- Lower body of an indoor robot, 5.7 kg loaded; 3,000 a year. Datum: floor under the axle's middle, nose toward −y, mm.
- Ground clearance at least 20.
- Steel frame rests at z 31; M4 screws from below at (±64, −118), (±60, 26). Four more screw heads bear on the frame at (±33, −141), (±33, −116).
- Cover, 3 thick, meets it at z 72 on the nose, 61 at the front corners, 74 to 85 behind. Its bosses end at (±64, −160, 115), (±84, −85, 131), (±54, 66, 125).
- Castor plate: top at z 38, y −184, holes ±15 by ±12; sweep radius 25.
- Tyres: radius 76, x 107 to 131.
- Battery door 122 x 87 at y −62.5, with screw ears 17 wide, 116 from end to end along y.
- Nine sensor noses, 20 x 11, look out at z 50 to 60.
- Tail: switch 19.4 x 12.9, M8 power socket, dock nose 70 wide.
- Under the tail: two charging contacts on M3 screws at (±27, 62), nuts inside; a skid on a 3.5 tapping screw at (0, 61).
- Mould slides draw square only.

The steel frame takes the heavy loads, so this part mainly encloses and locates. At this volume it is moulded in black ABS, which needs no paint, with 3 mm walls and the floor at z 25.

The six cover screws go in from below through hollow towers with 2 mm walls. This hides their heads and avoids thick lumps that would sink. The castor sits in a round pocket, 56 mm across at its roof. Cups lift the frame's screw seats, and 1.8 mm ribs support the frame at z 31. At the four neck screws the cups are open, so those heads bear on steel and not on plastic.

At the joint the outer 1.4 mm of the wall stands 2.2 mm past the inner part, and the cover's tongue locates inside it. Slots and upright walls keep the tyres apart from the electronics.

The tail has an arched recess for the dock, at least 78 mm wide below its rounded top corners. The sensor openings widen toward slides that draw square to the robot. Inside corners between walls have a 1.5 mm radius, half the wall. The feet of the ribs and of the sensor, castor and skid bosses are drawn sharp, and need a radius of 0.5 mm before the mould is cut.

CAD program (CadQuery, mm):

```python
"""Tub."""

import math
import cadquery as cq

BASE_HALF = 127  # to the edge of each wheel arch
BASE_WALL = 3
FLOOR_Z = 25
FLOOR_TOP = FLOOR_Z + BASE_WALL
ARCH = [(-85, 48), (-84, 68), (-84, 108), (-49, 148), (0, 163), (49, 148), (84, 108), (84, 68), (85, 48)]  # its inside clears the fitted tyre by 3
HUMP = [  # control rows of the cover from the middle outward: x, then (y, z) from nose to tail
    (0, [(-261, 48), (-259, 70), (-234, 104), (-161, 140), (-77, 178), (14, 206), (71, 161), (109, 92), (113, 48)]),
    (32, [(-259, 48), (-257, 70), (-232, 104), (-160, 139), (-78, 177), (13, 202), (69, 157), (108, 92), (112, 48)]),
    (60, [(-247, 48), (-245, 72), (-221, 105), (-155, 138), (-74, 170), (10, 189), (67, 149), (104, 90), (108, 48)]),
    (77, [(-227, 48), (-224, 72), (-201, 105), (-142, 137), (-64, 166), (13, 177), (69, 142), (100, 88), (103, 48)]),
    (84, [(-212, 48), (-208, 70), (-179, 102), (-124, 134), (-52, 162), (18, 171), (71, 137), (97, 86), (100, 48)]),
    (98, [(-168, 48), (-163, 69), (-133, 102), (-88, 136), (-28, 160), (32, 158), (75, 126), (92, 80), (95, 48)]),
    (113, [(-114, 48), (-110, 68), (-94, 104), (-58, 143), (-7, 162), (44, 150), (81, 114), (87, 73), (89, 48)]),
    (127, ARCH),
    (134, ARCH),
]
SEAM = [(-280, 68), (-236, 75), (-200, 60), (-78, 74), (78, 83), (130, 87)]  # (y, z) of the joint between cover and tub
SEAM_R = 40  # at its corners
TUB_RINGS = [(FLOOR_Z, 24), (27.5, 20.5), (32, 17), (39, 13), (48, 9), (57, 6), (66, 3.6), (75, 1.9), (84, 0.8), (93, 0)]  # z, and how far the side is drawn in
TUB_EASE = 0.65  # the share of that which is left out beside the tyres
LIP_H, LIP_GAP = 2, 0.2
PILOT_29 = 2.3
PILOT_35 = 2.8
NUT_H, NUT_POCKET = 2.4, 5.7  # M3, 5.5 across flats
BOSS_29 = 6.2
BOSS_35 = 7
CLEAR_3 = 3.4
CLEAR_35 = 4
CLEAR_4 = 4.5
TUB_ROUND = 1.5
TOWERS = [(side * x, y, top) for x, y, top in ((64, -160, 115), (84, -85, 131), (54, 66, 125)) for side in (1, -1)]  # carry the cover's screws
TOWER_BORE = 8.4
TOWER_WALL = 2
PLATE_Z = 31
PLATE_SCREWS = [(side * x, y) for x, y in ((64, -118), (60, 26)) for side in (1, -1)]
CUP_BORE, CUP_OPEN = 10, 9
SLOT_X, SLOT_Y, WELL_TOP, WELL_ENDS = 105, 65, 60, (-72, 58)  # the wheel's slot in the floor, and the wall inside it
RECESS_W, RECESS_TOP, RECESS_R, RECESS_Y, WALL_LEAN = 78, 77, 12, 71, 18  # docking recess in the tail
RECESS_KNEE, JACK_Z, JACK_LEAN, JACK_HOLE = 61, 69, 1.5, 8.2  # DC socket 5.5 x 2.1 with an M8 thread, for a 19 V adapter
CASTOR_Y = -184
CASTOR_H = 38
CASTOR_POCKET = 56
CASTOR_HOLES = [(x, y) for x in (15, -15) for y in (12, -12)]
SKID_Y = 61
SWITCH_FACE = (-58, 98.3, 70, -170, 11)
SWITCH_CUT = (19.4, 12.9)
CONTACT_X = 27
CONTACT_Y = 62
EYE_W = 20
EYE_H = 11
EYE_STAND = 2.2
HOOD_NOSE = 14.5
HOOD_LUG_Y = -14.2
HOOD_REACH = 15
EDGE_PITCH = 15  # the nose's beam meets the floor 300 ahead of the castor, and nine tenths of its echo are gone with an edge 245 ahead
EYE_TOE = 8  # the two forward eyes are turned out so little that their beams cross 115 ahead of the nose
EYES = {  # x, y, z, heading, pitch
    "nose edge": (0, -250.2, 60, 0, EDGE_PITCH),
    "left edge": (98, -147, 50, 74, EDGE_PITCH), "right edge": (-98, -147, 50, -74, EDGE_PITCH),
    "left tail edge": (90, 85, 50, 164, EDGE_PITCH), "right tail edge": (-90, 85, 50, -164, EDGE_PITCH),
    "left eye": (34, -244.9, 56, EYE_TOE, 0), "right eye": (-34, -244.9, 56, -EYE_TOE, 0), "tail eye": (17, 80, 53, 180, 0),
    "beacon": (-17, 80, 53, 180, 0),
}
HATCH_Y = -62.5
HATCH_W = 122
HATCH_L = 87
HATCH_R = 5
HATCH_PLAY = 0.3
HATCH_EAR = 17
HATCH_SCREW = 49.5
ROOT_SCREWS = [(side * 33, y) for side in (1, -1) for y in (-141, -116)]


def sin(degrees):
    return math.sin(math.radians(degrees))


def cos(degrees):
    return math.cos(math.radians(degrees))


def tan(degrees):
    return math.tan(math.radians(degrees))


def between(table, at):
    """Straight-line value of a table's second column where its first column is at."""
    k = min(max(sum(row[0] <= at for row in table), 1), len(table) - 1)
    a, b = table[k - 1], table[k]
    return a[1] + (b[1] - a[1]) * (at - a[0]) / (b[0] - a[0])


def blend(points, t):
    """The point at t (0 to 1) on the cubic B-spline of these control points."""
    spans = len(points) - 3
    knots, s = [0] * 3 + list(range(spans + 1)) + [spans] * 3, t * spans
    i = min(max(int(s), 0), spans - 1)
    d = points[i:i + 4]
    for r in (1, 2, 3):
        shares = [(s - knots[i + j + r]) / (knots[i + j + 4] - knots[i + j + r]) for j in range(4 - r)]
        d = [[u + (v - u) * f for u, v in zip(a, b)] for a, b, f in zip(d, d[1:], shares)]
    return d[0]


def curve(points):
    return cq.Edge.makeSpline(points, parameters=list(range(len(points))))


def post(at, diameter, z0, z1, draft=0.5):
    """A round post or hole of this diameter at z0, which narrows by the draft toward z1 (widens, if it is negative)."""
    foot, way = cq.Vector(at[0], at[1], z0), cq.Vector(0, 0, 1 if z1 > z0 else -1)
    if not draft:
        return cq.Solid.makeCylinder(diameter / 2, abs(z1 - z0), foot, way)
    return cq.Solid.makeCone(diameter / 2, diameter / 2 - abs(z1 - z0) * tan(draft), abs(z1 - z0), foot, way)


def pilot(at, diameter, z0, z1):
    """A deep cored hole for a tapping screw, which has this diameter where the thread grips."""
    return post(at, diameter + 0.1, z0, z1)


def rib(xs, ys, z0, z1, draft=0.5):
    """A block over these spans at z0, which narrows by the draft toward z1 (widens, if it is negative)."""
    (x0, x1), (y0, y1), less = sorted(xs), sorted(ys), abs(z1 - z0) * tan(draft)
    faces = [[(x0 + s, y0 + s, z), (x1 - s, y0 + s, z), (x1 - s, y1 - s, z), (x0 + s, y1 - s, z)] for z, s in ((z0, 0), (z1, less))]
    sides = [[faces[0][k], faces[0][k - 1], faces[1][k - 1], faces[1][k]] for k in range(4)]
    skin = [cq.Face.makeFromWires(cq.Wire.makePolygon([cq.Vector(*p) for p in corners], close=True)) for corners in faces + sides]
    return cq.Solid.makeSolid(cq.Shell.makeShell(skin))


def span(middle, width):
    return middle - width / 2, middle + width / 2


def brick(xs, ys, zs):
    (x0, x1), (y0, y1), (z0, z1) = sorted(xs), sorted(ys), sorted(zs)
    return cq.Solid.makeBox(x1 - x0, y1 - y0, z1 - z0, cq.Vector(x0, y0, z0))


def joined(body, parts):
    return body.newObject([body.val().fuse(*parts).clean()])


def cleared(body, parts):
    return body.newObject([body.val().cut(*parts).clean()])


HUMP_NET = [[(side * x, y, z) for y, z in row] for side, rows in ((-1, HUMP[:0:-1]), (1, HUMP)) for x, row in rows]
HUMP_STEPS = [k / 32 for k in range(33)]


def seam_line(end):
    """Points of the seam across the nose (end 0) or the tail (1), each with the level direction into the base."""
    points = []
    for u in HUMP_STEPS:
        hump_row = [blend([row[j] for row in HUMP_NET], u) for j in range(len(ARCH))]
        low, high = 0.0, 0.4
        for _ in range(20):
            middle = (low + high) / 2
            x, y, z = blend(hump_row, abs(end - middle))
            low, high = (middle, high) if z < between(SEAM, y) else (low, middle)
        points.append(cq.Vector(x, y, z))
    runs = [cq.Vector(1, 0), *(b - a for a, b in zip(points, points[2:])), cq.Vector(1, 0)]
    return [(p, cq.Vector(-r.y, r.x).normalized() * (1 - 2 * end)) for p, r in zip(points, runs)]


SEAM_LINES = [seam_line(end) for end in (0, 1)]


def plan_ring(z, inset, drawn_in=None):
    """The seam's outline at height z, inset; with drawn_in, the side of the tub at that height."""
    runs = []
    for line in SEAM_LINES:
        run = []
        for p, inward in line:
            drawn = 0 if drawn_in is None else (drawn_in - between(TUB_RINGS, p.z)) * (1 - TUB_EASE * (p.x / HUMP[-1][0]) ** 4)
            q = p + inward * (inset + drawn)
            run.append(cq.Vector(q.x, q.y, z))
        runs.append(run)
    nose, tail = runs[0], runs[1][::-1]
    return cq.Wire.assembleEdges([
        curve(nose), cq.Edge.makeLine(nose[-1], tail[0]),
        curve(tail), cq.Edge.makeLine(tail[-1], nose[0]),
    ])


def bowl(inset=0.0):
    """The tub's body, inset from its outside."""
    rings = []
    for k, (z, drawn_in) in enumerate(TUB_RINGS):
        (z0, a), (z1, b) = TUB_RINGS[max(k - 1, 0)], TUB_RINGS[min(k + 1, len(TUB_RINGS) - 1)]
        lean = math.atan2(a - b, z1 - z0)
        rise, inward = (inset, inset * math.tan(math.pi / 4 - lean / 2)) if k == 0 else (inset * math.sin(lean), inset * math.cos(lean))
        rings.append(plan_ring(z + rise, inward, drawn_in))
    return cq.Solid.makeLoft(rings)


def under_seam(lift=0.0):
    side = [
        (SEAM[0][0] - 60, -40), (SEAM[-1][0] + 60, -40), (SEAM[-1][0] + 60, SEAM[-1][1] + lift),
        *[(y, z + lift) for y, z in SEAM[::-1]], (SEAM[0][0] - 60, SEAM[0][1] + lift),
    ]
    return (
        cq.Workplane("YZ", origin=(-200, 0, 0)).polyline(side).close().extrude(400)
        .edges("|X").filter(lambda e: SEAM[1][0] - 1 < e.Center().y < SEAM[2][0] + 1).fillet(SEAM_R)
    )


def facing(x, y, z, heading, pitch):
    """A place on the tub's side: z looks out of it, y is up."""
    return cq.Plane((x, y, z), (cos(heading), sin(heading), 0), (sin(heading) * cos(pitch), -cos(heading) * cos(pitch), -sin(pitch))).location


def hood_foot(pitch):
    """The knee of a hood's foot, which lies level: y is up, z ahead."""
    return cq.Location((0, HOOD_LUG_Y, EYE_STAND), (1, 0, 0), -pitch)


CONTACT_SCREWS = [(side * CONTACT_X, CONTACT_Y) for side in (1, -1)]
HOODS = [facing(*face) * cq.Location((0, 0, -HOOD_NOSE)) for face in EYES.values()]
HOOD_SEATS = [(place * hood_foot(pitch) * cq.Location((0, 0, -HOOD_REACH * cos(pitch)))).toTuple()[0] for place, (*_, pitch) in zip(HOODS, EYES.values())]
KNEE_Y = RECESS_Y + (RECESS_KNEE - FLOOR_Z) * tan(WALL_LEAN)
JACK = facing(0, KNEE_Y + (JACK_Z - RECESS_KNEE) * tan(JACK_LEAN), JACK_Z, 180, JACK_LEAN)


def castor_pocket(more):
    """Rounded at its roof and its mouth; with more, its back."""
    radius, roof, floor = CASTOR_POCKET / 2 + more, CASTOR_H + more, FLOOR_Z + more
    mouth = radius + (roof - floor) * tan(2)
    section = (
        cq.Sketch()
        .polygon([(0, floor - 2), (mouth + 6 - more, floor - 2), (mouth + 6 - more, floor), (mouth, floor), (radius, roof), (0, roof), (0, floor - 2)])
        .vertices(cq.selectors.NearestToPointSelector((radius, roof, 0))).fillet(TUB_ROUND + more).reset()
        .vertices(cq.selectors.NearestToPointSelector((mouth, floor, 0))).fillet(TUB_ROUND + BASE_WALL - more).reset()
    )
    return cq.Workplane("XZ", origin=(0, CASTOR_Y, 0)).placeSketch(section).revolve(360, (0, 0), (0, 1)).val()


def tub_dents(more):
    """Castor pocket, screw towers and cups as hollows from below; with more, their backs."""
    start, side = FLOOR_Z + (1 if more > 1 else -20), more * TOWER_WALL / BASE_WALL
    return [
        castor_pocket(more),
        *[post((x, y), TOWER_BORE + 2 * side, top - BASE_WALL + more, start, -1) for x, y, top in TOWERS],
        *[post(at, CUP_BORE + 2 * more, PLATE_Z - BASE_WALL + more, start, -2) for at in PLATE_SCREWS + ROOT_SCREWS],
    ]


def recess(more):
    """The docking recess, open below and behind: an arch whose back wall leans as the tail does, and stands up behind the DC socket."""
    half, bottom, top = RECESS_W / 2 + more, FLOOR_Z - 20, RECESS_TOP + more
    y, z = KNEE_Y - more, RECESS_KNEE + more * tan(WALL_LEAN / 2)
    arch = (
        cq.Workplane("XZ")
        .polyline([(-half - 3, bottom), (half + 3, bottom), (half, top), (-half, top)]).close()
        .extrude(-200)
        .edges("|Y and >Z").fillet(RECESS_R + more)
    )
    side = (
        cq.Workplane("YZ", origin=(-RECESS_W, 0, 0))
        .polyline([(y - z * tan(WALL_LEAN), 0), (150, 0), (150, 2 * z), (y + z * tan(JACK_LEAN), 2 * z), (y, z)]).close()
        .extrude(2 * RECESS_W)
    )
    return (
        arch.intersect(side).edges()
        .filter(lambda e: e.Center().y < KNEE_Y + 1 and e.Center().z > bottom + 1 and abs(e.Center().z - z) > 1)
        .fillet(TUB_ROUND + more)
        .val()
    )


def rounded(width, height, radius):
    return cq.Sketch().rect(width, height).vertices().fillet(radius).reset()


def window(face, width, height, radius, lean, behind=1):
    """An opening in the tub's side, which leans so much; it is eased toward a slide that draws square to the robot."""
    *_, heading, pitch = face
    place, square, deep = facing(*face), 90 * round(heading / 90), 7 + behind
    inner = cq.Plane(place * cq.Location((0, 0, -BASE_WALL - behind), (1, 0, 0), lean - pitch))
    sight, draw = (inner.toLocalCoords(inner.origin + v) for v in (cq.Plane(place).zDir, cq.Vector(sin(square), -cos(square))))
    sight, draw, height = sight * (deep / sight.z), draw * (deep / draw.z), height / cos(pitch - lean)
    outer = rounded(width + abs(sight.x - draw.x) + 0.3, height + abs(sight.y - draw.y) + 0.3, radius)
    return (
        cq.Workplane(inner)
        .placeSketch(rounded(width, height, radius), outer.moved(cq.Location((sight + draw) * 0.5)))
        .loft(ruled=True)
        .val()
    )


def tub_windows():
    return [
        *[window(face, EYE_W + 0.3, EYE_H + 0.3, 2, WALL_LEAN, 3 if abs(face[3]) == EYE_TOE else 1) for face in EYES.values()],
        window(SWITCH_FACE, *SWITCH_CUT, 0.3, SWITCH_FACE[-1]),
        post((0, 0), JACK_HOLE, -BASE_WALL - 1, 2, -2.5).moved(JACK),
    ]


def hatch_opening(more, depth):
    ear = HATCH_EAR + 2 * more
    return (
        cq.Workplane(origin=(0, HATCH_Y, FLOOR_Z - 1))
        .rect(HATCH_W + 2 * more, HATCH_L + 2 * more).extrude(depth)
        .edges("|Z").fillet(HATCH_R + more)
        .moveTo(0, 0).slot2D(2 * HATCH_SCREW + ear, ear, 90).extrude(depth)
    )


def lip_band(inset, drop):
    """What lies inside the seam's outline, down to drop under the seam."""
    band = cq.Solid.extrudeLinear(cq.Face.makeFromWires(plan_ring(50, inset)), cq.Vector(0, 0, 45))
    return cq.Workplane(obj=band).cut(under_seam(-drop))


def make_tub():
    # The room inside, rounded along its floor and round the recess
    room = cq.Workplane(obj=bowl(BASE_WALL)).cut(recess(BASE_WALL))
    room = (
        room.faces().filter(lambda f: f.BoundingBox().xlen > 2 * BASE_HALF)
        .edges().filter(lambda e: e.Center().z < FLOOR_TOP + 0.01 or (abs(e.Center().x) < RECESS_W and e.Center().z < RECESS_TOP + BASE_WALL + 1))
        .fillet(TUB_ROUND)
    )
    tub = (
        cq.Workplane(obj=bowl())
        .cut(room)
        .intersect(under_seam().intersect(cq.Workplane(obj=brick(span(0, 2 * BASE_HALF), (-300, 300), (0, 200)))))
        .cut(lip_band(BASE_WALL / 2 - LIP_GAP / 2, LIP_H + LIP_GAP))
    )
    # Towers, pocket, bosses and the walls inside the wheels
    tub = joined(tub, tub_dents(BASE_WALL))
    tub = (
        tub.edges("%CIRCLE")
        .filter(lambda e: abs(e.Center().z - FLOOR_TOP) < 0.01 and e.radius() < CASTOR_POCKET / 2)
        .fillet(TUB_ROUND)
    )
    tub = joined(tub, [post(p, BOSS_29, z, FLOOR_Z + 1, -1) for *p, z in HOOD_SEATS])
    tub = joined(tub, [
        *[post((x, CASTOR_Y + y), BOSS_29, CASTOR_H + 9, CASTOR_H + 1, -1) for x, y in CASTOR_HOLES],
        post((0, SKID_Y), BOSS_35, FLOOR_Z + 12, FLOOR_Z + 1, -1),
    ])
    tub = joined(tub, [rib((side * (SLOT_X - 3.2), side * (SLOT_X - 0.8)), WELL_ENDS, FLOOR_Z + 1, WELL_TOP) for side in (1, -1)])
    tub = (
        tub.edges("|Y")
        .filter(lambda e: abs(e.Center().z - FLOOR_TOP) < 0.01 and abs(abs(e.Center().x) - (SLOT_X - 3.2)) < 0.1)
        .fillet(TUB_ROUND)
    )
    # Ribs under the frame, round the hatch
    tub = joined(tub, [rib((-92, 92), span(y, 1.8), FLOOR_Z + 1, PLATE_Z) for y in (0, 10)])
    tub = joined(tub, [
        rib(span(side * x, 1.8), ys, FLOOR_Z + 1, PLATE_Z)
        for x, ys in ((16, (-145, -108)), (16, (-17, 34)), (HATCH_W / 2 + 1.4, (-112, 10))) for side in (1, -1)
    ])
    tub = tub.union(
        cq.Workplane(origin=(0, 0, FLOOR_TOP)).pushPoints(CONTACT_SCREWS)
        .circle(NUT_POCKET / 2 + 1.8).polygon(6, NUT_POCKET / cos(30))
        .extrude(NUT_H - 0.4)
    )
    # Hollows from below
    tub = cleared(tub, [*tub_dents(0), recess(0)])
    tub = cleared(tub, [brick((side * SLOT_X, side * 140), span(0, 2 * SLOT_Y), (20, FLOOR_TOP + 3)) for side in (1, -1)])
    # Openings for the sensors, the switch, the DC socket, the hatch and the contacts' screws
    tub = cleared(tub, tub_windows())
    tub = tub.cut(hatch_opening(HATCH_PLAY, BASE_WALL + 1.5))
    tub = tub.cut(cq.Workplane(origin=(0, 0, FLOOR_Z - 1)).pushPoints(CONTACT_SCREWS).circle(CLEAR_3 / 2).extrude(BASE_WALL + 1.5))
    # Screw holes
    return cleared(tub, [
        *[post((x, y), CLEAR_35, top - 4, top + 1, 0) for x, y, top in TOWERS],
        *[post(at, CLEAR_4, FLOOR_Z, PLATE_Z + 1, 0) for at in PLATE_SCREWS],
        *[post(at, CUP_OPEN, FLOOR_Z, PLATE_Z + 1, 0) for at in ROOT_SCREWS],  # their heads bear on the steel
        *[pilot(p, PILOT_29, z + 1, FLOOR_TOP - 0.5) for *p, z in HOOD_SEATS],
        *[post((x, CASTOR_Y + y), PILOT_29, CASTOR_H - 1, CASTOR_H + 10, 0) for x, y in CASTOR_HOLES],
        pilot((0, SKID_Y), PILOT_35, FLOOR_Z - 1, FLOOR_Z + 13),
    ])


result = make_tub()
```
